- The soft grip surface on the end segment of a robot hand's middle finger.
- Datum: the segment's joint axis, x toward the tip, y toward the pad.
- It sits on a hard PC-ABS carrier. Carrier under the soft part: at x = 22, y −6.6 to 2.3 and 10.6 mm wide; at x = 35, y −2.8 to 1.6 and 8.2 mm wide; it ends at x = 43.
- The carrier's own hard surface stays visible up to x = 8 on the pad side and x = 31 on the back; the soft part must meet it flush.
- Reach: no more than 52 mm from the joint axis.
- Loads: 10 N when pinching and 80 N as an overload, both near x = 37 on the pad; a hung load of 12 N near x = 11.
- It must not peel or creep off in use. Indoors, dry, handled daily.
- Needed: 1,000 a year.

A glued-on cap would have an edge that objects can peel, so the TPE is injected straight onto the carrier in a second mould. It bonds there, and it fills flush to the carrier's edges at x = 8 and x = 31.

The thickness follows the work. Over the middle of the segment the skin is only about 0.9 mm, because there it just has to grip. At the pinching pad, x = 37, it is about 3 mm, so that it gives and wraps round small objects. The end stands 5.7 mm beyond the carrier's nose, at x = 48.7, and cushions end-on contact. Beyond the nail line the rubber goes right round the tip, which also keeps it from shifting sideways.

Seven ribs cross the pad: three in the crook, where a handle hangs, and four toward the tip. They stand about 0.35 mm proud in the middle, arch toward the tip and run out in the flanks, so no rib ends in a step.

The part in build123d (millimetres):

```python
"""Long fingertip."""

from cmath import rect
from functools import cache
from math import acos, hypot, radians
from build123d import *

DRAFT = 0.7
FINGERS = {"index": (-26.9, 136.6, -2, 46, 73), "middle": (-7.7, 137.1, 0, 48.7, 61), "ring": (11.4, 136.7, 3, 46, 66), "little": (30.5, 135.2, 6, 39, 64)}
RIB_R = 0.5
RIB_ARCH = 2
RIB_SPAN = 54
END_ROWS = ((-1, -8.3, 4.6, 7.2, 3.3, 3.4), (6, -8.5, 4.8, 7.1, 2.9, 3), (12, -8.3, 4.6, 6.7, 2.7, 2.8), (22, -7.4, 3.2, 6.1, 2.6, 2.6), (30, -6.4, 3.8, 5.8, 2.6, 2.5), (37, -5.4, 4.7, 5.7, 2.6, 2.5), (43, -4.4, 4.5, 5.3, 2.6, 2.5), (46.5, -3.4, 3.4, 4.6, 2.5, 2.4), (48.2, -2, 2, 3.3, 2.4, 2.2), (48.7, -0.6, 0.6, 1.2, 2, 2))
FORMER_ROWS = ((3, -7.6, 3.9, 6.4, 3.1, 3.1), (12, -7.5, 3.8, 5.9, 2.7, 2.8), (22, -6.6, 2.3, 5.3, 2.6, 2.6), (30, -5, 2, 4.7, 2.6, 2.6), (35, -2.8, 1.6, 4.1, 2.6, 2.6), (41, -1.8, 1.5, 3.3, 2.6, 2.6), (43, -1, 1, 2.4, 2.4, 2.4))
END_ROOT, END_LONGEST, NAIL = 14, 48.7, 31
CROOK_RIBS = (12.5, 16, 19.5)
TIP_RIBS = (6.5, 10.6, 14.7, 18.8)


def turned(p, angle):
    return p * rect(1, radians(angle))


def xy(p):
    return p.real, p.imag


def outline(*discs):
    """The face inside a belt that runs anticlockwise round discs (x, y, r); a negative r is a hollow."""
    runs = []
    for (x0, y0, r0), (x1, y1, r1) in zip(discs, discs[1:] + discs[:1]):
        a, b = complex(x0, y0), complex(x1, y1)
        out = (b - a) / abs(b - a) * rect(1, -acos((r0 - r1) / abs(b - a)))
        runs.append((a + r0 * out, b + r1 * out))
    with BuildSketch() as sketch:
        with BuildLine():
            for (p, q), (following, _) in zip(runs, runs[1:] + runs[:1]):
                Line(xy(p), xy(q))
                if abs(following - q) > 1e-6:
                    TangentArc(xy(q), xy(following), tangent=xy(q - p))
        make_face()
    face = sketch.face()
    return face if face.normal_at().Z > 0 else -face


def oval(angle, x, back, front, left, right, n_back, n_front, middle):
    """A point on a full oval across X, whose flanks lean a little for draft."""
    c, s = xy(turned(1, angle))
    n, depth = (n_front, front - middle) if c > 0 else (n_back, middle - back)
    r, lean = (1 + 0.026 / n**2) / (abs(c) ** n + abs(s) ** n) ** (1 / n), 0.04 * (1 - 2 / n)
    return x, middle + depth * r * c * (1 - lean * abs(s)), (left + right) / 2 + (right - left) / 2 * r * s * (1 - lean * abs(c))


def section(*row):
    count = 32
    return Wire([Edge.make_bspline([oval((k + 2.5) * 360 / count, *row) for k in range(count)], range(count + 1), 3, periodic=True)])


def even(rows, count):
    """Rows at even steps, on curves that pass through the given ones without overshoot."""
    steps = [hypot(b[0] - a[0], 2 * max(abs(v - u) for u, v in zip(a[1:5], b[1:5]))) for a, b in zip(rows, rows[1:])]
    rates = [[(v - u) / h for u, v in zip(a, b)] for a, b, h in zip(rows, rows[1:], steps)]
    slopes = [rates[0], *([2 * p * q / (p + q) if p * q > 0 else 0 for p, q in zip(a, b)] for a, b in zip(rates, rates[1:])), rates[-1]]
    out = []
    for i in range(count):
        s, k = i * sum(steps) / (count - 1), 0
        while k < len(steps) - 1 and s > steps[k]:
            s, k = s - steps[k], k + 1
        t, h = s / steps[k], steps[k]
        out.append([(1 + 2 * t) * (1 - t) ** 2 * a + t * (1 - t) ** 2 * h * p + t * t * (3 - 2 * t) * b + t * t * (t - 1) * h * q for a, b, p, q in zip(rows[k], rows[k + 1], slopes[k], slopes[k + 1])])
    return out


def inset(rows, wall=0):
    """The rows with both sides written out, and moved in by a wall."""
    rows = [r if len(r) == 7 else (*r[:3], -r[3], *r[3:]) for r in rows]
    spans = zip(rows[:1] + rows, rows, rows[1:] + rows[-1:])
    return tuple((r[0], *(r[i] + wall * hypot(1, (b[i] - a[i]) / (b[0] - a[0])) * (1 if i % 2 else -1) for i in range(1, 5)), *r[5:]) for a, r, b in spans)


@cache
def skin(rows, wall=0):
    return Solid.make_loft([section(*r, (r[1] + r[2]) / 2) for r in even(inset(rows, wall), 2 * len(rows) + 2)])


def ribbed(rows, places, wall=0):
    """A skin with grip ribs across its pad; they arch toward the tip and run out in the flanks."""
    fine = even(inset(rows, wall), 400)
    with BuildPart() as part:
        add(skin(rows, wall))
        for place in places:
            points = []
            for t in (k / 4 for k in range(-4, 5)):
                x, sink = place - RIB_ARCH * t**2, RIB_R * (0.3 + 1.4 * t**6)
                _, back, front, left, right, *fullness = min(fine, key=lambda r: abs(r[0] - x))
                points.append(oval(RIB_SPAN * t, x, back + sink, front - sink, left + sink, right - sink, *fullness, (back + front) / 2))
            path = Edge.make_spline(points)
            with BuildSketch(Plane(path @ 0, z_dir=path % 0)):
                Circle(RIB_R)
            sweep(path=path)
    return part.part


def zone(discs, under):
    """Where rubber lies: inside a side outline and outside the body under it."""
    with BuildPart() as part:
        extrude(outline(*discs), 14, both=True, taper=-DRAFT)
        add(under, mode=Mode.SUBTRACT)
    return part.part


def along(x, length):
    """A place on the longest end segment, moved to one of this length."""
    return x if x <= END_ROOT + 1 else END_ROOT + (x - END_ROOT) * (length - END_ROOT) / (END_LONGEST - END_ROOT)


def shortened(rows, length):
    return tuple((along(r[0], length), *r[1:]) for r in rows)


@cache
def tip_zone(length):
    nail = along(NAIL, length)
    return zone(((7.4, 9, 0), (12.5, 5, 4.6), (nail - 2.5, -3.8, -2.4), (nail, -11, 0), (55, -11, 0), (55, 9, 0)), skin(shortened(FORMER_ROWS, length)))


def fingertip_skin(length):
    """The far ribs count from the tip; the little finger has room for three of them."""
    return ribbed(shortened(END_ROWS, length), [*CROOK_RIBS, *(length - x for x in TIP_RIBS if length - x > CROOK_RIBS[-1] + 3)])


length = FINGERS["middle"][3]

with BuildPart() as part:
    add(fingertip_skin(length))
    add(tip_zone(length), mode=Mode.INTERSECT)

result = part.part
```
